Five air lines join a therapy console through a round plug. Users pull it by this body, often with one hand. Distances are from the console's front face, negative inward.

- Socket: well 31.3 mm across and 15.2 mm deep, with one keyway 3.3 mm wide through its wall, at the bottom.
- Three sprung catches, 120° apart, reach in to a radius of 14.85 mm at −2.4 mm. Each presses with 7 N when lifted 0.65 mm.
- An island 26.2 mm across stands in the well up to −7.2 mm.
- Air pushes the plug out with 12 N. It must hold that, yet release at about 40 N.
- A port disc, 26.5 mm across with a 30.5 mm rim, is bonded in from the rear and must sit at one angle. Its rim has a notch 2.2 mm wide, in line with the keyway, and rests at +2.5 mm. Its five spigots reach in to −14 mm.
- A hose boot with a neck 32.9 mm across and 6 mm long is bonded in and closes the rear.
- Wiped with disinfectant.
- 3,000 a year.

The body must seat precisely and also give a good hold. ABS moulds to close sizes and is stiff enough for the catches to work against.

The nose is 31 mm across and 15 mm long, with a bore of 26.6 mm that widens to 27 mm at its mouth and clears the island. A key 3 mm wide lets it enter one way only. A groove 0.75 mm deep takes the catches. Its inner flank is at 45°: with friction of 0.3, three catches of 7 N hold about 39 N, over three times the air's push, and then slide out.

Outside the console the grip is 38 mm across and 36 mm long. Its 33 mm bore takes the boot's neck. A shoulder at 2.5 mm stops the port disc, and a small rib there enters the disc's notch. The air pushes the disc off that shoulder, so its bond carries the 12 N.

Eight shallow grooves on each side give finger and thumb a hold, and run out to a smooth top and bottom. The mould's halves form them as they open across the plug's axis, and a slide from each end forms the bores.

The part in CadQuery (millimetres):

```python
"""Plug grip. Z = 0 is the console's front face; Z points out of the console, and X down."""

import cadquery as cq

WALL = 2.5
GRIP_D, GRIP_L, GRIP_BORE, RIBS, RIB_PITCH, RIB_RUN_OUT = 38, 36, 33, 8, 4.2, 0.7
NOSE_D, NOSE_L, NOSE_BORE = 31, 15, 26.6  # it shrouds the spigots
CATCH_Z = -2.4
CATCH = 0.65
KEY, INSERT_KEY, INSERT_RIM = (3, 1.4), 2, (2, 1.6)  # width and height on the nose; width inside


def block(low, high):
    """A box between two corners."""
    return cq.Workplane("XY").box(*(h - l for l, h in zip(low, high)), centered=False).translate(low)


def turned(*points):
    """A profile of (radius, z) turned about Z."""
    return cq.Workplane("XZ").polyline(points).close().revolve(360, (0, 0, 0), (0, 1, 0))


def insert_key(play=0):
    """The rib on the grip's inner shoulder that the port insert's notch goes over."""
    return block((NOSE_BORE / 2 + 0.6 - play, -INSERT_KEY / 2 - play, WALL), (GRIP_BORE / 2, INSERT_KEY / 2 + play, WALL + INSERT_RIM[1]))


def grip_room():
    """The plug's bore: from the nose, and from the boot's end."""
    return (turned((0, -NOSE_L), (NOSE_BORE / 2 + 0.18, -NOSE_L), (NOSE_BORE / 2, WALL), (0, WALL)),
            turned((0, WALL), (GRIP_BORE / 2 - 0.35, WALL), (GRIP_BORE / 2, GRIP_L), (0, GRIP_L)).cut(insert_key()))


nose, grip, groove = NOSE_D / 2, GRIP_D / 2, CATCH + 0.1
part = turned((0, -NOSE_L), (nose - 0.8, -NOSE_L), (nose, 1.6 - NOSE_L), (nose, CATCH_Z - groove), (nose - groove, CATCH_Z), (nose - groove, CATCH_Z + 0.6),
              (nose, 0), (grip - 0.5, 0.3), (grip, 0.6), (grip, GRIP_L - 0.5), (grip - 0.5, GRIP_L), (0, GRIP_L))
part = part.union(block((nose - 1.5, -KEY[0] / 2, 1.6 - NOSE_L), (nose + KEY[1], KEY[0] / 2, 0.5)))
for side in (-1, 1):  # ribs for finger and thumb on its two sides, which run out into a smooth top and bottom
    for k in range(RIBS):
        centre = cq.Vector(0, side * RIB_RUN_OUT, GRIP_L / 2 + RIB_PITCH * (k - (RIBS - 1) / 2))
        part = part.cut(cq.Workplane(obj=cq.Solid.makeTorus(grip + 1.5 + RIB_RUN_OUT, 2, centre, cq.Vector(0, 0, 1))))
for room in grip_room():
    part = part.cut(room)

result = part
```
